Between a motor's power connector and the metal seat it is screwed to, water must be kept out to IP67. The connector has a 35 mm square flange and a 25.4 mm barrel that drops into a 26 mm opening; four M3 screws on a 26.97 mm square pass through flange and seat, and the flat seat measures 41.5 x 39 mm. The joint sees splashed oil and works at up to 95 °C, and 12,000 motors a year need one each.

This is a flat seal between two flat faces, so I cut it from 1 mm NBR sheet on a steel-rule die, with no mould. NBR stands the oil and the 95 °C.

The screws squeeze it to about 0.85 mm, or 15%. The centre hole is 25.8 mm, which clears the barrel by 0.2 mm all round. The screw holes are 3.2 mm, close round the M3 threads, since water can also come down beside a screw. That leaves 4.6 mm of rubber between each screw and the barrel, and 2.4 mm out to the flange's edge.

The outline is a 41.5 mm square. It is flush with the seat one way and overhangs it by about 1.2 mm a side the other way. Being square, it can be laid on in any of four positions, either face up.

CAD program (FreeCAD, mm):

```python
"""Power gasket."""

import FreeCAD as App
import Part
from FreeCAD import Vector

POWER = dict(holes=26.97, barrel=25.4, gasket=41.5)
GASKET_T = 1
GASKET_HOLE = 3.2
GASKET_PLAY = 0.4


def pinwheel(x, y):
    return [(x, y), (y, -x), (-x, -y), (-y, x)]


def square(pitch):
    return pinwheel(pitch / 2, pitch / 2)


size = POWER

side = size["gasket"]
plate = Part.makeBox(side, side, GASKET_T, Vector(-side / 2, -side / 2, 0))
corners = [e for e in plate.Edges if abs(e.Vertexes[0].Z - e.Vertexes[1].Z) > GASKET_T / 2]
plate = plate.makeFillet(1, corners)

holes = [Part.makeCylinder((size["barrel"] + GASKET_PLAY) / 2, GASKET_T)]
for x, y in square(size["holes"]):
    holes.append(Part.makeCylinder(GASKET_HOLE / 2, GASKET_T, Vector(x, y, 0)))

gasket = plate.cut(holes)

result = gasket
Part.show(result)
```
